This is the underside of a foamed fridge cabinet on four castors, visible from the front and built 2,000 times a year. Measured from the centre line, back from the cabinet's front plane and up from the underside, it fits between side panels with inner faces at x ±347.7 and 40 wide front flanges ending at x ±308.5, a rear panel at 782.4, and a plastic door surround whose lower edge is 40.2 up, with a ledge 0.8 back. Castors centred at x ±291, 59 and 725 back, each have four M8 bolts at ±30 across and ±40 along, through posts 14 outside and 9 inside below the panel into steel bars above it; one castor may carry 199 kg, the lower door hinge has an M6 screw at x 271.5 (or -271.5, hung on the left), 10 up, and a 16 mm drain tube passes at x 0, 250.5 back.

The base closes the foam mould from below and is clamped between the castor posts and the bars. The bars do the bending work, so the sheet can be thin: 0.8 DC01, prepainted white because its front edge shows, laser cut and folded.

If the posts alone carried the worst wheel, each would press on average with 199 x 9.81 / 4 = 488 N on a ring of 90 mm², or 5.4 MPa. A swivel castor's wheel, 38 off centre, can more than double that on one post, which is still little for steel.

Flanges 20 high at the sides and rear lie against the neighbouring panels, giving a lap to bond and to hold the foam in. The front flange is 40 high and 616.6 long, so it fills the front plane between the side flanges and up to the door surround with gaps of 0.2, and its top edge rests on the surround's ledge.

Sixteen 9 mm holes pass the M8 bolts. Hinge holes of 6.6 are cut on both sides, so the door can change hands, and the drain has a 17.6 hole.

The model, in FreeCAD:

```python
"""Base, drawn upside down: the underside is at z = 0 and the flanges point to -z. The origin is the middle of the sheet, 391.2 behind the cabinet's front plane, which lies toward -y."""

import math

import FreeCAD as App
import Part
from FreeCAD import Vector

W = 697
D = 867
X, FRONT, BACK = W / 2, -D / 2, D / 2
FACE = FRONT + 83  # the cabinet's front, on which the gasket seals
Z_BASE = 150
T = 0.8
FLANGE = 40
LAP = 20
DRAIN_Y = -100
PORT_HOLE = 17.6
NUT_PITCH = 66
CASTOR_X = 291
CASTOR_IN = 59
CASTOR_BOLTS = (60, 80)
HINGE_PLATE_X = X - 46.5
MID_Y = (FACE + BACK) / 2
BASE_Y = MID_Y - T


def fold(edge, depth, length, t):
    """Flange folded down from the sheet's edge at x = edge, with inside radius t, reaching equally to both sides of y = 0."""
    y = -length / 2
    c = math.sqrt(0.5)

    def bend(r):
        return Vector(edge + r * c, y, -2 * t + r * c)

    a = Vector(edge, y, 0)
    b = Vector(edge + 2 * t, y, -2 * t)
    tip_out = Vector(edge + 2 * t, y, -depth)
    tip_in = Vector(edge + t, y, -depth)
    d = Vector(edge + t, y, -2 * t)
    e = Vector(edge, y, -t)
    section = Part.Wire([
        Part.Arc(a, bend(2 * t), b).toShape(),
        Part.makeLine(b, tip_out),
        Part.makeLine(tip_out, tip_in),
        Part.makeLine(tip_in, d),
        Part.Arc(d, bend(t), e).toShape(),
        Part.makeLine(e, a),
    ])
    return Part.Face(section).extrude(Vector(0, length, 0))


w, h = W - 2 * T, BACK - FACE - 2 * T
edge_x, edge_y = w / 2 - 2 * T, h / 2 - 2 * T

sheet = Part.makeBox(2 * edge_x, 2 * edge_y, T, Vector(-edge_x, -edge_y, -T))
flanges = [  # right, top, left, bottom
    fold(edge_x, LAP, 2 * (edge_y - T), T),  # corner reliefs
    fold(edge_y, LAP, 2 * (edge_x - T), T),
    fold(edge_x, LAP, 2 * (edge_y - T), T),
    fold(edge_y, FLANGE, 2 * (edge_x - (FLANGE - 2.2)), T),
]
flanges = [f.rotated(Vector(0, 0, 0), Vector(0, 0, 1), 90 * k) for k, f in enumerate(flanges)]
base = sheet.multiFuse(flanges).removeSplitter()

holes = []

# castor screws
for y in (FACE + CASTOR_IN, BACK - CASTOR_IN):
    for x in (-CASTOR_X, CASTOR_X):
        for dy in (-CASTOR_BOLTS[1] / 2, CASTOR_BOLTS[1] / 2):
            for dx in (-CASTOR_BOLTS[0] / 2, CASTOR_BOLTS[0] / 2):
                holes.append(Part.makeCylinder(9 / 2, 10, Vector(x + dx, y + dy - BASE_Y, -5)))

# lower hinge screws, and the spare ones on the other side; the outer screws pass beside the flange
screw_x = HINGE_PLATE_X + 2.5 - NUT_PITCH / 2
for x in (-screw_x, screw_x):
    holes.append(Part.makeCylinder(6.6 / 2, 14, Vector(x, -h / 2 - 7, Z_BASE - 160), Vector(0, 1, 0)))

# drain
holes.append(Part.makeCylinder(PORT_HOLE / 2, 10, Vector(0, DRAIN_Y - BASE_Y, -5)))

result = base.cut(holes)
Part.show(result)
```
